This gear and shaft deliver a servo's output, 1.4 N m at stall and up to 57 rpm, driven by a 9-tooth pinion of module 0.8 and 25° at 13.2 mm centres. The pinion is shifted out by 0.2 modules, 8.96 mm over its tips and 1.31 mm thick in the tooth at the pitch line. From the rear bush's inner end: rear bush, 6 mm bore and 8 mm outside, 0 to 3 mm; front bush, 8 mm bore, 11.2 to 14.2 mm, with an 11.5 mm flange at its lower end and a 12.6 mm housing above that; wheel room 20.9 mm across, from 6.75 to 13.1 mm. Under that room the wheel on the pinion's gear, 17.6 mm across, turns beside the shaft from 3.05 to 6.75 mm and comes within 4.4 mm of its axis. A horn, its underside at 14.5 mm, seats on the shaft's top at 17.2 mm with a keyed spline of 20 teeth, 7.6 over 6.9 mm, held by a 2.6 × 10 screw whose head sits at 18.7 mm, and a 4 × 2 mm magnet must face a sensor below 0. The horn may see 14 N sideways; 100,000 a year.

Centres of 13.2 mm and a 9-tooth pinion call for 24 teeth, 20.5 mm over the tips, which just turn in the room. The pitch-line force at stall is 1,400 / 9.6 = 146 N; on a 5.75 mm face that makes a root stress of about 100 MPa. PBT-GF30 bears about 135 and, unlike nylon, hardly swells in damp air, which matters for journals that run as moulded.

The wheel and the front bush want the same depth, so the wheel's front is hollowed by 2 mm and the bush sinks into it. A collar meets the bush's flange and a shoulder the rear bush, each with 0.1 mm of room.

The shaft is hollow from end to end: magnet pocket, core, screw pilot. That keeps the shaft's walls under 3 mm, though not even: 0.9 mm round the magnet and 2.8 mm at the front journal, which therefore shrinks more and needs its own allowance in the mould. It is moulded from a diaphragm gate over the pilot, so no weld line crosses shaft or spline, and a drill then removes the diaphragm.

CAD program (build123d, mm):

```python
"""Output gear, about its axis. Heights are the case's: the brief's 0, the rear bush's inner end, is at z = 18."""

from math import acos, atan, cos, degrees, hypot, pi, radians, sin, tan
from typing import NamedTuple
from build123d import *

DEPTH = 34
DRAFT = 1
LEAD_IN, FLOOR_R = 0.3, 0.35


class Screw(NamedTuple):
    d: float
    length: float
    head_d: float
    head_h: float
    pilot: float
    clearance: float


HORN_SCREW = Screw(2.6, 10, 4.8, 1.1, 2.2, 2.8)
DISC_T = 3.5
DISC_PROUD = 2
HUB_PROUD = 3.9
RECESS_DEPTH = 1.8
HORN_TOP = DEPTH + DISC_PROUD
HORN_BASE = HORN_TOP - DISC_T
HORN_SEAT = DEPTH + HUB_PROUD - HORN_SCREW.head_h - 0.1
SPLINE_TEETH = 20
SPLINE_D = 7.6
SPLINE_ROOT_D = 6.9
SPLINE_LENGTH = 2.7
SHAFT_TOP = HORN_BASE + SPLINE_LENGTH
JOURNAL_PLAY = 0.11
GLUE_PLAY = 0.1
END_PLAY = 0.1  # at each end of a gear
WALL_GAP, WHEEL_GAP = END_PLAY + 0.15, 2 * END_PLAY + 0.15  # a wheel's face to the case, and to the next wheel


class Mesh(NamedTuple):
    module: float
    pinion: int
    wheel: int
    shift: float  # the pinion's, in modules; the wheel has as much the other way
    stout: float  # likewise, tooth thickness given to the weaker resin
    addendum: float  # the pinion's; the wheel's is one module
    base: float  # height of the wheel's underside
    face: float
    backlash: float = 0.04
    closer: float = 0  # the centres stand so much nearer than the pitch circles ask, which takes up some of the backlash

    @property
    def centres(self):
        return self.module * (self.pinion + self.wheel) / 2 - self.closer

    @property
    def pinion_d(self):
        return self.module * (self.pinion + 2 * (self.addendum + self.shift))

    @property
    def top(self):
        return self.base + self.face


def toward(point, radius, angle):
    return point[0] + radius * cos(radians(angle)), point[1] + radius * sin(radians(angle))


DECK_TOP = 20.8
HORN_FLOOR = DEPTH - RECESS_DEPTH - 1.1
GEAR_TOP = HORN_FLOOR - WALL_GAP
MESH_4 = Mesh(0.5, 9, 34, 0.4, 0.1, 0.95, DECK_TOP + WALL_GAP, 3.7)
UPPER_BASE = MESH_4.top + WHEEL_GAP  # this wheel's underside, over the wheel on its pinion's gear
MESH_5 = Mesh(0.8, 9, 24, 0.2, -0.1, 0.9, UPPER_BASE, GEAR_TOP - UPPER_BASE)
PRESSURE_ANGLE, TIP_CLEARANCE = 25, 0.1
FLANK_DEPTH = 0.7  # modules under the pitch line, before the profile shift, where the root's round begins
WEB_RECESS = 0.8
FRONT_BORE = 8
FRONT_FLANGE_D = 11.5
REAR_BORE = 6
REAR_BUSH_D = 8
BUSH_LENGTH = 3
FRONT_BUSH_BASE, REAR_BUSH_BASE = DEPTH - RECESS_DEPTH - BUSH_LENGTH, 18
SHAFT_END = REAR_BUSH_BASE
MAGNET_D, MAGNET_T, SHAFT_CORE_D = 4, 2, 3.4


def level(z):
    return Plane.XY.offset(z)


def round_sketch(z, d, *points):
    with BuildSketch(level(z)) as sketch:
        with Locations(*(points or [(0, 0)])):
            Circle(d / 2)
    return sketch.sketch


def drafted(sketch, height, angle=DRAFT, end_r=0.0):
    """A level sketch extruded along z, with walls that lean in by this angle (out, if it is negative) and a rounded far end."""
    bodies = []
    for face in sketch.faces():
        with BuildPart(mode=Mode.PRIVATE) as body:
            extrude(face, abs(height), dir=(0, 0, height))
            walls = body.faces().filter_by(lambda f: abs(f.normal_at().Z) < 0.5)
            draft(walls, Plane(face.center(), z_dir=(0, 0, height)), angle)
            if end_r:
                fillet(body.faces().sort_by(Axis.Z)[-1 if height > 0 else 0].edges(), end_r)
        bodies.append(body.part)
    return bodies


def half_section(*points):
    """A profile of (radius, z) points, to be revolved about z."""
    with BuildSketch(Plane.XZ) as sketch:
        Polygon(*points, align=None)
    return sketch.sketch


def seat_cutter(d, depth, lead=LEAD_IN, angle=0.0):
    """A flat-bottomed hole with a lead-in, from z = 0 along z by depth, which may be negative."""
    step, lean = lead if depth > 0 else -lead, (abs(depth) - lead) / 2 * tan(radians(angle))
    with BuildPart() as cutter:
        revolve(half_section((0, 0), (d / 2 + lean + lead, 0), (d / 2 + lean, step), (d / 2 - lean, depth), (0, depth)), Axis.Z)
    return cutter.part


def spline_outline(z, play=0.0):
    """The gap on y is left out: the teeth beside it run together into the master tooth."""
    step = 360 / SPLINE_TEETH
    gap = [(SPLINE_D, -0.34), (SPLINE_ROOT_D, -0.14), (SPLINE_ROOT_D, 0.14), (SPLINE_D, 0.34)]
    corners = [toward((0, 0), (d + play) / 2, 90 + (k + part) * step) for k in range(SPLINE_TEETH) for d, part in gap if k or d == SPLINE_D]
    with BuildSketch(level(z)) as sketch:
        Polygon(*corners, align=None)
    return sketch.sketch


def gear_outline(z, module, count, shift, stout, addendum, mate_addendum, backlash):
    """Involute teeth, each flank two arcs, with one round from flank to flank; the first tooth points along x."""
    alpha, pitch, step = radians(PRESSURE_ANGLE), module * count / 2, 360 / count
    base, tip = pitch * cos(alpha), pitch + module * (addendum + shift)
    thickness = module * (pi / 2 + 2 * shift * tan(alpha) + stout) - backlash / 2
    half_at_base = thickness / (2 * pitch) + tan(alpha) - alpha
    foot_roll, tip_roll = (tan(acos(base / radius)) for radius in (max(base, pitch - module * (FLANK_DEPTH - shift)), tip))
    to_gap = foot_roll + pi / count - half_at_base
    root = min(base * (1 / cos(to_gap) - tan(to_gap) + foot_roll), pitch - module * (mate_addendum - shift) - TIP_CLEARANCE)

    def flank(middle, side):
        rolls = [foot_roll + (tip_roll - foot_roll) * share for share in (0, 0.3, 0.55, 0.8, 1)]
        return [toward((0, 0), base * hypot(1, roll), middle + side * degrees(half_at_base - roll + atan(roll))) for roll in rolls]

    edges = []
    for middle in (k * step for k in range(count)):
        points = [*flank(middle, -1), toward((0, 0), tip, middle), *reversed(flank(middle, 1)), toward((0, 0), root, middle + step / 2), flank(middle + step, -1)[0]]
        edges += [Edge.make_three_point_arc(*[(x, y, z) for x, y in points[k:k + 3]]) for k in range(0, len(points) - 1, 2)]
    return Face(Wire(edges))


def wheel_outline(mesh):
    return gear_outline(mesh.base, mesh.module, mesh.wheel, -mesh.shift, -mesh.stout, 1, mesh.addendum, mesh.backlash)


def web_outline(z, mesh, hub_d):
    """The ring between a wheel's hub and its rim."""
    with BuildSketch(level(z)) as sketch:
        Circle(mesh.module * (mesh.wheel / 2 - mesh.shift - 3.5))
        Circle(hub_d / 2, mode=Mode.SUBTRACT)
    return sketch.sketch


rear, front, waist, collar = (REAR_BORE - JOURNAL_PLAY) / 2, (FRONT_BORE - JOURNAL_PLAY) / 2, REAR_BUSH_D / 2 - 0.2, FRONT_FLANGE_D / 2 - 0.5
push, pull = REAR_BUSH_BASE + BUSH_LENGTH + END_PLAY, FRONT_BUSH_BASE - END_PLAY  # its two thrust faces
run_out, screw_end = HORN_BASE - 0.45, HORN_SEAT - HORN_SCREW.length
with BuildPart() as gear:
    extrude(wheel_outline(MESH_5), MESH_5.face)
    add(drafted(web_outline(MESH_5.top, MESH_5, FRONT_BORE - 1), pull - 0.3 - MESH_5.top, DRAFT, FLOOR_R), mode=Mode.SUBTRACT)
    add(drafted(web_outline(MESH_5.base, MESH_5, 2 * waist + 1), WEB_RECESS, DRAFT, FLOOR_R), mode=Mode.SUBTRACT)
    # Journals; the spline's gaps run out on a cone, with no square shoulder
    revolve(half_section((0, SHAFT_END), (rear - 0.2, SHAFT_END), (rear, SHAFT_END + LEAD_IN), (rear, push), (waist, push), (waist + 0.1, MESH_5.base),
                         (waist + 0.1, pull - 1), (collar, pull - 1), (collar, pull), (front + 0.15, pull), (front, pull + 0.15), (front, run_out),
                         (front - 0.6, run_out + 0.6), (0, run_out + 0.6)), Axis.Z)
    extrude(spline_outline(run_out), SHAFT_TOP - run_out)
    # One hollow from end to end: magnet pocket, core and the horn screw's pilot
    extrude(round_sketch(SHAFT_END, MAGNET_D + GLUE_PLAY), MAGNET_T, mode=Mode.SUBTRACT)
    add(drafted(round_sketch(SHAFT_END, SHAFT_CORE_D), screw_end - SHAFT_END), mode=Mode.SUBTRACT)
    with Locations((0, 0, SHAFT_TOP)):
        add(seat_cutter(HORN_SCREW.pilot, screw_end - SHAFT_TOP), mode=Mode.SUBTRACT)

result = gear.part
```
